At the end of a swivelling cable outlet, this piece turns a bundle of six wires through a right angle into a 40 mm circular connector. It stands on a 42.5 mm sleeve with a 28.92 × 3.5 mm spigot, and with that face as zero, the connector's axis lies 21 mm up; its shell has a 30 mm bore, starts 24 mm from the swivel axis and takes three M3 screws 6 mm in, one at each side and one on top. A 9.5 mm lock spindle comes up the swivel axis, and its nut presses with 4.2 kN through a washer, 20 mm across with a 12.9 mm spigot, on a seat 29.5 mm up. The spindle wears a PTFE sleeve 12 mm across, and a PTFE liner round the wires, 25.8 mm outside, reaches 9.5 mm up into the piece. A 16 mm rubber insert seals the wires, a 3 mm pin, which stands 2.5 mm out of the sleeve on a 17.9 mm radius and lies below the connector at mid-turn, limits the turn to ±95 degrees, the metal needs an earth screw, and 300 are made a year.

Two hollow barrels that meet at a right angle suit an investment casting in A356, with machined seats.

The upright barrel narrows from 42.5 to 35 mm. Its 27 mm room leaves the wires space beside the spindle. The roof is 4 mm thick with a 13 mm hole. The washer presses on it with 4.2 kN on 181 mm², or 23 MPa, which cast aluminium bears. The washer is narrower than the room below, so the roof also bends, and that has to be tested. A ramp cut from the connector's boss down to the roof makes way for the nut and its key.

The connector sits on a 29.96 mm spigot, 10 mm long, tapped for the three screws. The 16 mm wire passage lies 4 mm below the spigot's centre, which leaves solid metal above it for the M3 earth screw. In the foot are a 29 mm seat for the sleeve's spigot and an arc groove for the stop pin.

The part in build123d (millimetres):

```python
"""Second head."""

import math
from build123d import *

COLLAR_TURN = 95
PLAY = 0.04  # running and slip fits, off the shaft
LEAD = 0.5  # lead-in chamfers
PITCH = {3: 0.5, 4: 0.7, 5: 0.8, 6: 1, 8: 1.25, 10: 1.5}
TAP_DRILL = {3: 2.5, 4: 3.3, 5: 4.2, 6: 5, 8: 6.8, 10: 8.5}


def polar(radius, *angles):
    return [(radius * math.cos(math.radians(a)), radius * math.sin(math.radians(a))) for a in angles]


TURN_R = 17.9
TURN_PIN_D = 3
TURN_PIN_OUT = 2.5
GROOVE_PLAY, CORE_R = 0.4, 1.5
COLLAR_D = 42.5
COLLAR_END_S = 53.5
SPIGOT_D = 29
SPIGOT_L = 3.5
JACK_ROOM_D = 27
TOP_S, TOP_D, JACK_S, RAMP_FOOT, BOSS_END, ROOF_T = 83, 35, 74.5, 11, 24, 4
JACK_D = 40
JACK_SPIGOT_D, JACK_SPIGOT_L, JACK_PASSAGE_D, JACK_PASSAGE_S = 30, 10, 16, 70.5
JACK_SCREW_X = 30
JACK_SCREW_ANGLES = (0, 180, 270)
JACK_SCREW_TAP = 5
JACK_BOND_SITE = [(-5.5, -8.6)]
BOND_TAP = 5.6
WASHER_SPIGOT_D = 13
DOWN, UP = (Align.CENTER, Align.CENTER, Align.MAX), (Align.CENTER, Align.CENTER, Align.MIN)


def nearest(sketch, x, y):
    return sketch.vertices().sort_by_distance((x, y, 0))[0]


def half_section(profile):
    """The half section of a turned piece, in the XZ plane."""
    with BuildSketch(Plane.XZ) as section:
        Polygon(*[(d / 2, z) for d, z, *_ in profile], align=None)
        for d, z, edge in (corner for corner in profile if len(corner) == 3):
            (chamfer if edge > 0 else fillet)(nearest(section, d / 2, z), abs(edge))
    return section.sketch


def from_front(points, z=0):
    """Places for holes that go toward +z."""
    return Locations(*[Location((x, y, z), (180, 0, 0)) for x, y in points])


def bore(d, depth, lead=0):
    Cylinder(d / 2, depth, align=DOWN, mode=Mode.SUBTRACT)
    if lead:
        Cone(d / 2, d / 2 + lead, lead, align=DOWN, mode=Mode.SUBTRACT)


def tapped(size, depth):
    bore(size, depth)
    bore(TAP_DRILL[size], depth + 2 * PITCH[size])


def stop_groove(radius, pin_d, middle, turn):
    """The arc slot in which a stop pin swings by turn to each side of middle."""
    half = turn - math.degrees(GROOVE_PLAY / 2 / radius)
    with BuildSketch() as slot:
        SlotArc(Edge.make_three_point_arc(*polar(radius, middle - half, middle, middle + half)), pin_d + GROOVE_PLAY)
    return slot.sketch


def cored(d, start, end):
    """A round cast room with a radius at its floor."""
    with BuildPart() as room:
        revolve(half_section([(0, start), (d, start), (d, end, -CORE_R), (0, end)]), Axis.Z)
    return room.part


TOP_H, JACK_H, JACK_PASSAGE_H = (s - COLLAR_END_S for s in (TOP_S, JACK_S, JACK_PASSAGE_S))
JACK_AXIS = Location((0, 0, JACK_H), (-90, 0, 0))  # in the second head, whose y points to the jack


def second_head_skin(stock=0):
    """A barrel that narrows upward, and the jack's boss, which a ramp brings down to the nut's seat."""
    with BuildPart() as skin:
        with BuildSketch(Plane.YZ):
            with BuildLine():
                TangentArc((-COLLAR_D / 2, 8), (-TOP_D / 2, TOP_H), tangent=(0, 1))
                Polyline((-TOP_D / 2, TOP_H), (0, TOP_H), (0, -stock), (-COLLAR_D / 2, -stock), (-COLLAR_D / 2, 8))
            make_face()
        revolve(axis=Axis.Z)
        with Locations(JACK_AXIS):
            Cone(TOP_D / 2 - 1, JACK_D / 2, BOSS_END, align=UP, rotation=(0, 0, -90))
        with BuildSketch(Plane.YZ):
            Polygon((-COLLAR_D, TOP_H), (RAMP_FOOT, TOP_H), (BOSS_END, JACK_H + JACK_D / 2 + 0.5), (-COLLAR_D, JACK_H + JACK_D), align=None)
        extrude(amount=JACK_D, both=True, mode=Mode.SUBTRACT)
    return skin.part


def second_head_rooms(stock=0):
    """The cored room along the swivel axis, and the passage from it to the jack."""
    room = cored(JACK_ROOM_D, -stock, TOP_H - ROOF_T)
    passage = Solid.make_cylinder(JACK_PASSAGE_D / 2, BOSS_END + JACK_SPIGOT_L + stock, Plane((0, 0, JACK_PASSAGE_H), z_dir=(0, 1, 0)))
    return room, passage


def jack_screw_sites(d):
    return [Rot(0, 0, angle) * Location((d / 2, 0, JACK_SCREW_X), (0, 90, 0)) for angle in JACK_SCREW_ANGLES]


with BuildPart() as head:
    add(second_head_skin())
    spigot = half_section([(0, BOSS_END), (JACK_SPIGOT_D - PLAY, BOSS_END), (JACK_SPIGOT_D - PLAY, BOSS_END + JACK_SPIGOT_L, LEAD), (0, BOSS_END + JACK_SPIGOT_L)])
    revolve(JACK_AXIS * spigot, Axis((0, 0, JACK_H), (0, 1, 0)))
    add(second_head_rooms(), mode=Mode.SUBTRACT)
    with from_front([(0, 0)]):
        bore(SPIGOT_D, SPIGOT_L + 0.5, LEAD)
        bore(WASHER_SPIGOT_D, TOP_H)
    with Locations(*[JACK_AXIS * site for site in jack_screw_sites(JACK_SPIGOT_D)]):
        tapped(3, JACK_SCREW_TAP)
    with Locations(JACK_AXIS * Pos(*JACK_BOND_SITE[0], BOSS_END + JACK_SPIGOT_L)):
        tapped(3, BOND_TAP)
    extrude(stop_groove(TURN_R, TURN_PIN_D, 90, COLLAR_TURN), TURN_PIN_OUT + 0.4, dir=(0, 0, 1), mode=Mode.SUBTRACT)

result = head.part
```
